To the right of a forklift's seat, a control armrest with fingertip levers has to stand firmly on the seat's base plate.

- Base plate: flat steel, the datum for height; the part is welded onto it.
- Armrest: underside 240 mm up, two M8 threads facing down, 210 mm apart fore and aft, 85 mm outboard of the seat's side. It is 110 mm wide and weighs 3.5 kg.
- The belt buckle stands 24 mm out from the seat's side; stay outside it.
- The seat's foot, 4 mm thick, lies on the base plate and reaches 27 mm out from the seat's side, from 130 mm ahead of the front armrest thread to 100 mm behind it.
- Drivers pull themselves up by the armrest: 1,000 N sideways at its underside.
- It swings up with the hood, 45°.
- One per truck.

The worst load is the driver's sideways pull: 1,000 N at 240 mm is 240 N m at the base. A wall of 6.35 mm steel, 310 mm long fore and aft, has 2,080 mm³ there and bears 115 MPa, half the yield of S235.

The part is one laser-cut blank with a single bend. The wall rises 30 mm outboard of the seat, just outside the buckle and 3 mm clear of the seat's foot, and turns outward under the armrest as an 85 mm shelf. The outer bend radius is 16 mm. Two 9 mm holes in the shelf let the screws in from below.

Two slots, 120 × 30 and 70 × 24 mm, lie in the wall. They sit in the upper half, where the sideways pull has at most half its lever. The bottom edge stays whole for the weld to the base plate.

On a square edge, an inboard fillet with legs over 3 mm would run under the seat's foot along the front 150 mm. So the inboard bottom edge has a 4 mm bevel at 45°, milled on the flat blank, and is welded flush; the outboard side takes an ordinary fillet with a 4 mm throat. 240 N m across the wall's 6.35 mm is 122 N per mm of length, or 30 MPa in welds 4 mm deep.

The part in build123d (millimetres):

```python
"""Armrest stay.

Placed as on the truck: z is the height above the floor, and the base plate's top lies at SEAT_BASE, 987.94.
x runs rearward from the front axle, y outboard from the wall's inboard face.
"""

import math
from build123d import *

T6 = 6.35
T8 = 7.94
CLEAR = {3: 3.4, 4: 4.5, 5: 5.5, 6: 6.6, 8: 9, 10: 11, 12: 13.5, 14: 15.5, 16: 17.5}
TOP_Z = 980
ARM_Z = 1228
ARM_SCREWS = (850, 1060)
SEAT_BASE = TOP_Z + T8
ARM_STAY, ARM_SLOTS = (800, 1110), [((955, 1170), (120, 30)), ((975, 1120), (70, 24))]
ARM_BEVEL = 4  # along the inboard bottom edge, welded flush to stay clear of the seat's foot
SIDE, FRONT = Plane.XZ, Plane.YZ
CUT = Mode.SUBTRACT


def path(corners, closed=False):
    """Lines through corners (u, v), with an arc at each (u, v, radius)."""
    points, turns, edges = [Vector(*c[:2]) for c in corners], [], []
    for i, (p, corner) in enumerate(zip(points, corners)):
        if len(corner) < 3:
            turns.append((p, p))
            continue
        a, b = (points[i - 1] - p).normalized(), (points[(i + 1) % len(points)] - p).normalized()
        half, r = math.acos(a.dot(b)) / 2, corner[2]
        turns.append((p + a * (r / math.tan(half)), p + (a + b).normalized() * (r / math.sin(half) - r), p + b * (r / math.tan(half))))
    for i, turn in enumerate(turns):
        edges += [Edge.make_three_point_arc(*turn)] if len(turn) == 3 else []
        onward = turns[(i + 1) % len(turns)][0]
        if (closed or i < len(turns) - 1) and (onward - turn[-1]).length > 1e-6:
            edges.append(Edge.make_line(turn[-1], onward))
    return Wire(edges)


def outline(corners):
    face = Face(path(corners, True))
    return face if face.normal_at().Z > 0 else -face


def beside(corners, t):
    """The line that runs t to the right of an open line, its arcs concentric."""
    points, out = [Vector(*c[:2]) for c in corners], []
    normals = [Vector(d.Y, -d.X) for d in ((b - a).normalized() for a, b in zip(points, points[1:]))]
    for p, corner, a, b in zip(points, corners, normals[:1] + normals, normals + normals[-1:]):
        q = p + (a + b) * (t / (1 + a.dot(b)))
        out.append((q.X, q.Y, *[r + math.copysign(1, a.cross(b).Z) * t for r in corner[2:]]))
    return out


def strip(corners, t):
    """Section of a bent sheet that lies to the right of the line."""
    return outline([*corners, *beside(corners, t)[::-1]])


x0, x1 = ARM_STAY
with BuildPart() as stay:
    with BuildSketch(FRONT.offset(x0)):
        add(strip([(0, SEAT_BASE), (0, ARM_Z, 2.5 * T6), (85, ARM_Z)], T6))
    extrude(amount=x1 - x0)
    chamfer(stay.edges().filter_by(Axis.X).group_by(Axis.Z)[0].sort_by(Axis.Y)[0], ARM_BEVEL)
    with BuildSketch(SIDE):
        for centre, size in ARM_SLOTS:
            with Locations(centre):
                SlotOverall(*size)
    extrude(amount=-T6, mode=CUT)
    with Locations(*[(x, 55, ARM_Z) for x in ARM_SCREWS]):
        Hole(CLEAR[8] / 2, 10)

result = stay.part
```
